This gearbox body sits in the end of a square rocker tube, 51 mm inside, and carries a rover leg's hip. From the hip axis, the tube's upper wall is 12.5 mm up, under a 0.5 mm gasket, with four M3 holes on 19 × 20 mm; the tube ends 22 mm outward, and its floor is cut away from there to 52.5 mm inward, so the body can reach down through it. The hip shaft crosses in two 12 × 21 × 5 mm bearings, 15 to 20 mm from the middle. On it a 90° worm sector, 14 mm wide and 20.3 mm in radius, swings 55° and must stop 3° beyond. The worm, 21 mm across, lies lengthwise 27 mm below. Mitre gears 27 mm across meet on its axis 32 mm inward, driven from below. A 7 mm cable sleeve runs lengthwise, 17 mm sideways and 10.5 mm above the worm. The worm's bearing housing, with a 23 mm spigot, and its cap close the outer end by four M3 screws: two 32 mm apart level with the worm, two 24.7 mm apart and 19.4 mm above it. A gear cover behind, on the worm's axis, and the motor's pinion housing below, 32 mm inward, have spigots of 28.5 and 28 mm and two M3 screws each, 37 mm apart across the tube. The hip holds 20 N m in sand; eight a year.

Hip, worm and motor axes must keep their places under 1,110 N of tooth load, so one piece of 6061-T6 holds them all. It is milled from six sides and anodised, 70 × 50 × 57 mm overall. Its top bears on the tube for the full 70 mm. At 20 N m the far pair of screws, 31.5 mm from the outer edge, then sees at most 20 / 0.0315 / 2 = 317 N each.

The sector drops in through a 41 × 15 mm pocket, which the gasket closes. The worm comes from the outer end through a 23 mm bore, and openings of 28.5 mm behind and 28 mm below admit the mitre gears. One hip bearing is pressed to a shoulder behind a retaining ring; the other floats with 0.5 mm to spare, so the shaft's end screw can't load the balls. Two 6 mm pins across the pocket stop the sector. Recesses beside the neck save about 50 g.

CAD program (CadQuery, mm):

```python
"""Hip block."""

import cadquery as cq
from math import asin, cos, degrees, radians, sin, tan

HIP_X = 76
HIP_RANGE, HIP_OVERRUN = (10, 65), 3  # outward from the rocker's vertical; from there to the stop pins
BEARINGS = {"6904": (20, 37, 9), "6801": (12, 21, 5), "30-8": (8, 22, 11), "3801": (12, 21, 7), "626": (6, 19, 6), "688": (8, 16, 5), "6707": (35, 44, 5)}
PRESS = 0.015  # how much smaller than an outer ring or a pin its seat is
ROCKER_L = 196
NOTCH_X = 64
MODULE = 1.5
SECTOR_TEETH = 24
WORM_PD = 18
CENTRES = (MODULE * SECTOR_TEETH + WORM_PD) / 2
SECTOR_ARC = 45
SECTOR_MID = sum(HIP_RANGE) / 2
HIP_STOP, HIP_STOP_R = (6, 40), 15.5
MOTOR_X = -32
GEARBOX_W, GEARBOX_END, GEARBOX_BACK, GEARBOX_TOP, GEARBOX_CHIN, GEARBOX_SOLE = 50, ROCKER_L / 2 - HIP_X, -48, 12, -41, -45
GEARBOX_NECK = 24
GEARBOX_CHEEK = (-37, -20)
GEARBOX_CHEEK_FOOT = -31
GEARBOX_SCREWS = (19, 20)
SECTOR_POCKET, SECTOR_POCKET_DEPTH, SPACER_BORE, WORM_BODY_D = (41, 15), 30.5, 16.5, 13
WORM_BORE, MITRE_BORE, BACK_BORE = (23, 37), (28, 11.5), (28.5, 9)  # diameter and depth
FLANGE_SCREWS = 37
CAP_DROP = 20
CAP_RISE = CENTRES - CAP_DROP  # the worm lies under the middle of housing and cap
CAP_LOW_SCREWS = 32
CAP_HIGH_SCREWS = (17.5, 45)
WAY_SPOT = (17, 10.5)
SLEEVE = (6, 7)
HIP_BEARING_Y = 15
HIP_FLOAT = 0.5
HIP_RING_GROOVE = (21.9, 0.6)
PITCH = {2: 0.4, 2.5: 0.45, 3: 0.5, 4: 0.7, 5: 0.8, 6: 1, 8: 1.25}
TAP_DRILL = {2: 1.6, 2.5: 2.05, 3: 2.5, 4: 3.3, 5: 4.2}
CLEAR = {2: 2.4, 2.5: 2.9, 3: 3.4, 4: 4.5, 5: 5.5}
LEAD_IN = 0.4


def grid(w, h, at=(0, 0)):
    return [(at[0] + i * w / 2, at[1] + j * h / 2) for i in (-1, 1) for j in (-1, 1)]


def polar(r, angle):
    return r * cos(radians(angle)), r * sin(radians(angle))


def pair(span, y=0):
    return [(-span / 2, y), (span / 2, y)]


def face_at(origin, out, x=None):
    """A face that looks along out."""
    return cq.Plane(origin=origin, xDir=x or ((0, 1, 0) if out[0] else (1, 0, 0)), normal=out)


def top(z):
    return face_at((0, 0, z), (0, 0, 1))


def underside(z):
    return face_at((0, 0, z), (0, 0, -1))


def drill_point(d):
    return d / 2 / tan(radians(59))


def hole_outline(d, depth, kind):
    r = d / 2
    if kind == "tap":
        core, end = TAP_DRILL[d], depth + 3 * PITCH[d]
        return [(0, 0), (r, 0), (r, -depth), (core / 2, -depth), (core / 2, -end), (0, -end - drill_point(core))]
    if kind == "ream":
        core = round(d - 0.2, 1)
        return [(0, 0), (r, 0), (r, -depth), (core / 2, -depth), (core / 2, -depth - 1), (0, -depth - 1 - drill_point(core))]
    if kind == "seat":
        return [(0, 0), (r + LEAD_IN, 0), (r, -LEAD_IN), (r, -depth), (0, -depth)]
    return [(0, 0), (r, 0), (r, -depth), (0, -depth)]


def drilled(face, points, d, depth, kind="through"):
    """What the drills, taps and boring heads take out."""
    cut = cq.Workplane("XZ").polyline(hole_outline(d, depth, kind)).close().revolve(360, (0, 0, 0), (0, 1, 0)).val()
    return cq.Workplane(face).pushPoints(points).eachpoint(lambda loc: cut.moved(loc), True)


GEARBOX_FRONT, GEARBOX_REAR = face_at((GEARBOX_END, 0, -CENTRES), (1, 0, 0)), face_at((GEARBOX_BACK, 0, -CENTRES), (-1, 0, 0))
HIP_SEAT = GEARBOX_W / 2 - HIP_BEARING_Y
GEARBOX_SIDES = [face_at((0, side * GEARBOX_W / 2, 0), (0, side, 0), (-side, 0, 0)) for side in (-1, 1)]
HIP_STOP_ANGLE = SECTOR_ARC + HIP_RANGE[1] - SECTOR_MID + HIP_OVERRUN + degrees(asin(HIP_STOP[0] / 2 / HIP_STOP_R))
HIP_STOP_SPOTS = [polar(HIP_STOP_R, -90 + side * HIP_STOP_ANGLE) for side in (-1, 1)]
CAP_SCREWS = pair(CAP_LOW_SCREWS, -CAP_RISE) + [polar(CAP_HIGH_SCREWS[0], angle) for angle in (CAP_HIGH_SCREWS[1], 180 - CAP_HIGH_SCREWS[1])]
CAP_SPOTS = [(x, y + CAP_RISE) for x, y in CAP_SCREWS]  # from the worm's axis
HIP_GROOVE = drilled(face_at((0, -HIP_BEARING_Y - BEARINGS["6801"][2] - HIP_RING_GROOVE[1], 0), (0, -1, 0)), [(0, 0)], *HIP_RING_GROOVE)
GEARBOX_HOLES = {
    "left": [drilled(GEARBOX_SIDES[0], [(0, 0)], SPACER_BORE, GEARBOX_W),
             drilled(GEARBOX_SIDES[0], [(0, 0)], BEARINGS["6801"][1] - PRESS, HIP_SEAT, "seat"),
             drilled(GEARBOX_SIDES[0], HIP_STOP_SPOTS, HIP_STOP[0] - PRESS, HIP_STOP[1], "ream")],
    "right": [drilled(GEARBOX_SIDES[1], [(0, 0)], BEARINGS["6801"][1], HIP_SEAT + HIP_FLOAT, "seat"),
              drilled(GEARBOX_SIDES[1], HIP_STOP_SPOTS, CLEAR[3], GEARBOX_W - HIP_STOP[1])],  # for a punch that drives the stop pins out
    "front": [drilled(GEARBOX_FRONT, [(0, 0)], WORM_BODY_D + 1, GEARBOX_END - GEARBOX_BACK),
              drilled(GEARBOX_FRONT, [(0, 0)], *WORM_BORE, "seat"),
              drilled(GEARBOX_FRONT, CAP_SPOTS, 3, 10, "tap"),
              drilled(GEARBOX_FRONT, [WAY_SPOT], SLEEVE[1] + 0.1, GEARBOX_END - GEARBOX_CHEEK[1])],
    "back": [drilled(GEARBOX_REAR, [(0, 0)], *BACK_BORE, "seat"),
             drilled(GEARBOX_REAR, pair(FLANGE_SCREWS), 3, 7, "tap"),
             drilled(GEARBOX_REAR, [(WAY_SPOT[0], -WAY_SPOT[1])], SLEEVE[1] + 0.1, GEARBOX_CHEEK[0] - GEARBOX_BACK)],
    "sole": [drilled(underside(GEARBOX_SOLE), [(MOTOR_X, 0)], *MITRE_BORE, "seat"),
             drilled(underside(GEARBOX_SOLE), [(MOTOR_X, y) for y, _ in pair(FLANGE_SCREWS)], 3, 9, "tap")],
    "top": [drilled(top(GEARBOX_TOP), grid(*GEARBOX_SCREWS), 3, 7, "tap")]}


def sector_pocket():
    return cq.Workplane(top(GEARBOX_TOP)).rect(*SECTOR_POCKET).extrude(-SECTOR_POCKET_DEPTH).edges("|Z").fillet(3.5)


def gearbox_cheek():
    """The recess on each side of the neck, which lightens the block."""
    return (
        cq.Workplane("XZ", origin=(sum(GEARBOX_CHEEK) / 2, -GEARBOX_NECK / 2, GEARBOX_CHEEK_FOOT + 30))
        .rect(GEARBOX_CHEEK[1] - GEARBOX_CHEEK[0], 60)
        .extrude((GEARBOX_W - GEARBOX_NECK) / 2)
        .edges("|Y")
        .fillet(6.5)
    )


block = (
    cq.Workplane("XZ")
    .polyline([(GEARBOX_BACK, GEARBOX_SOLE), (NOTCH_X - HIP_X, GEARBOX_SOLE), (NOTCH_X - HIP_X, GEARBOX_CHIN), (GEARBOX_END, GEARBOX_CHIN),
               (GEARBOX_END, GEARBOX_TOP), (GEARBOX_BACK, GEARBOX_TOP)])
    .close()
    .extrude(GEARBOX_W / 2, both=True)
    .cut(gearbox_cheek())
    .cut(gearbox_cheek().mirror("XZ"))
    .cut(sector_pocket())
)
for groups in GEARBOX_HOLES.values():
    for holes in groups:
        block = block.cut(holes)
block = block.cut(HIP_GROOVE)

result = block
```
